A lidar on a short mast stands on a box of 2 mm aluminium sheet on a robot's sloping nose. The sheet alone would dent if someone leaned on the mast, so it needs backing from inside.

Datum: the mast's axis, at the underside of the box's top; x forward, z up.

- The mast's foot is 84 mm across and stands on the box. Its three M5 screws come down on a 56 mm circle, at 60, 180 and 300 degrees from x, and reach 8 mm below the datum.
- The lidar's lead and plug pass through a 36 mm hole in the middle.
- Inside the box, the front wall is at x 53 and the sides at y ±54. The bends have a 2 mm inner radius.
- The nose below falls forward at 42 degrees, and passes 47 mm under the datum.
- Load: 150 N sideways, 296 mm above the box.
- 100 a year.

The push gives 44 N m at the foot, and the most loaded screw sees about 0.5 kN. Two millimetres of sheet would hold only two and a half threads, so the backing carries the threads and spreads the load toward the box's walls.

I use 8 mm 6061-T6: it can be welded to the box, and gives M5 ten full threads, as deep as the screws reach. The outline is laser cut, then the three holes are tapped.

The plate is 92 × 103 mm with 4 mm corners. Its edges end 2.5 mm from the side walls and 3 mm from the front one, just clear of the bends, so it lies flat. It sits 4 mm forward of the mast's axis, because the nose comes up behind: at the rear edge only 0.7 mm is left under it. A 36 mm hole continues the way for the lead.

The part in CadQuery (millimetres):

```python
"""Podium plate. Leads a push on the mast into the box's walls.

The origin is on the mast's axis at the plate's underside, 8 mm below the datum; x forward, z up.
"""

import cadquery as cq

PODIUM_Y = 56
BACKING_T = 8
MAST_PCD = 56

plate = (
    cq.Workplane("XY")
    .center(4, 0)
    .rect(92, 2 * PODIUM_Y - 9)
    .extrude(BACKING_T)
    .edges("|Z")
    .fillet(4)
    .faces(">Z")
    .workplane(origin=(0, 0, 0))
    .hole(2 * 18)
    .polarArray(MAST_PCD / 2, 60, 360, 3)
    .hole(5)
)

result = plate
```
